Behind a telescope mount's polar gear case hang a motor, a belt and a worm drive, which this part must hide from dew and fingers. From the polar axis and the case's back face, they lie 104 to 214 mm out, up to 82 mm to each side and 94 mm deep; the case's own box is 200 mm wide and ends 219.5 mm out, and a round housing of 94 mm radius runs back along the axis. When the worm is released, the drive swings 4° and its motor plate comes in to 97 mm. The Dec case turns about the polar axis with its back 236 mm out, and reaches 10 mm behind the polar case's back face. Four M5 spacers, 100 mm long, stand at 206 mm out, ±62 across, and 136 mm out, ±90 across. An 8 mm release shaft comes out at the rear, 182.25 mm from the axis, its return spring pushes on the part with about 10 N, and its shoulder must be stopped 108 mm behind the case; 120 a year.

The shape is a deep box that continues the gear case's outline. Its skirts slant in and straddle the housing through a 189 mm bore, 0.5 mm clear all round.

Nothing loads it but the spring and a hand's pull on the release shaft, so the walls are 3 mm. The end is 112 mm back and 4 mm thick in the middle, which puts its inside face at 108 mm to stop the release shaft. A pull of 100 N there, 14 mm from the thick rim, bends a strip 28 mm wide with 19 MPa; 6061-T6 yields at 240 MPa. Round the spacers it stays 12 mm thick, and four M5 screws clamp those pads down.

At 120 a year a block of 6061-T6 hollowed on the mill needs no mould or pattern. The price is long tools: the hollow is up to 108 mm deep, so its upright corners have radii of at least 10.5 mm. The end has an 8.2 mm hole for the shaft. The outer face has a 26 mm plugged hole, and a shallow groove runs round the outside at half depth.

The model, in CadQuery:

```python
"""RA cover."""

import math
import cadquery as cq

CLEARANCE = {3: 3.4, 4: 4.5, 5: 5.5, 6: 6.6, 8: 9, 10: 11, 16: 18}
SEAM_W, SEAM_DEPTH = 0.8, 0.4
HOUSING_R = 94
MODULE = 1
WORM_D = 16
WHEEL_D = 290
CASE_WALL = 3
BOX_W, BOX_TOP, BOX_CROWN, BOX_BEVEL, BOX_WAIST = 200, 67.5, 110, 25, -24
COVER_L, COVER_END, COVER_SEAM, STANDOFF_L = 112, 4, 56, 100
COVER_SCREWS = [(x, s * y) for x, y in ((54, 62), (-16, 90)) for s in (1, -1)]
PLUG_Z = -119
PLUG_HOLE = 26
WHEEL_Z = 36
BLOCK_BACK = 19
CAM_R = 12
CAM_THROW = 1
CAM_PLAY = 0.25
CAM_X = BLOCK_BACK + CAM_PLAY + CAM_R - CAM_THROW

x = WHEEL_D / 2 - MODULE + WORM_D / 2  # the worm's axis


def outline(points):
    """A polygon; a third number rounds that corner."""
    corners = [p[:2] for p in points]
    sketch = cq.Sketch().polygon(corners + corners[:1])
    for p in points:
        if len(p) > 2:
            corner = cq.selectors.NearestToPointSelector((p[0], p[1], 0))
            sketch = sketch.vertices(corner).fillet(p[2]).reset()
    return sketch


def prism(sketch, depth, z=0):
    """An outline extruded downwards from z."""
    return cq.Workplane("XY", origin=(0, 0, z)).placeSketch(sketch).extrude(-depth)


def box_corners(inset=0):
    """The drive box's top, from one side round to the other; on RA its corners pass 10 under the Dec case."""
    top, half, r = x + BOX_TOP, BOX_W / 2 - inset, 12 - inset
    lean = math.atan(2 * BOX_BEVEL / (BOX_W - BOX_CROWN))
    side = top - BOX_BEVEL - inset * math.tan(math.pi / 4 - lean / 2)
    crown = BOX_CROWN / 2 - inset * math.tan(lean / 2)
    return [(side, -half, r), (top - inset, -crown, r), (top - inset, crown, r), (side, half, r)]


def cover_section(inset=0):
    half, waist = BOX_W / 2 - inset, x + BOX_WAIST + inset * 0.35
    hem = half - 0.79 * (waist - 30)
    return outline([
        (30, -hem),
        (waist, -half, 16 - inset),
        *[(px, py, max(r, 10.5)) for px, py, r in box_corners(inset)],
        (waist, half, 16 - inset),
        (30, hem),
    ])


# A joint line round the outline; the two parts that meet there are made as one.
seam_top = -COVER_SEAM + SEAM_W / 2
seam = prism(cover_section(-1), SEAM_W, seam_top).cut(
    prism(cover_section(SEAM_DEPTH), SEAM_W, seam_top)
)

pocket = outline([
    (30, -30),
    (x - 24, -80, 11),
    (x + 44, -80, 11),
    (x + 44, 80, 11),
    (x - 24, 80, 11),
    (30, 30),
])

bore = cq.Workplane("XY").circle(HOUSING_R + 0.5).extrude(-COVER_L)
end = cq.Workplane("XY", origin=(x, 0, -COVER_L))
screw_holes = end.pushPoints(COVER_SCREWS).circle(CLEARANCE[5] / 2).extrude(COVER_L - STANDOFF_L)
cam_hole = end.pushPoints([(CAM_X, 0)]).circle(8.2 / 2).extrude(COVER_END)
plug_hole = (
    cq.Workplane("YZ", origin=(x + BOX_TOP, 0, PLUG_Z + WHEEL_Z))
    .circle(PLUG_HOLE / 2)
    .extrude(-CASE_WALL)
)

result = (
    prism(cover_section(), COVER_L)
    .cut(seam)
    .cut(prism(cover_section(CASE_WALL), STANDOFF_L))
    .cut(prism(pocket, COVER_L - COVER_END))
    .cut(bore)
    .cut(screw_holes)
    .cut(cam_hole)
    .cut(plug_hole)
)
```
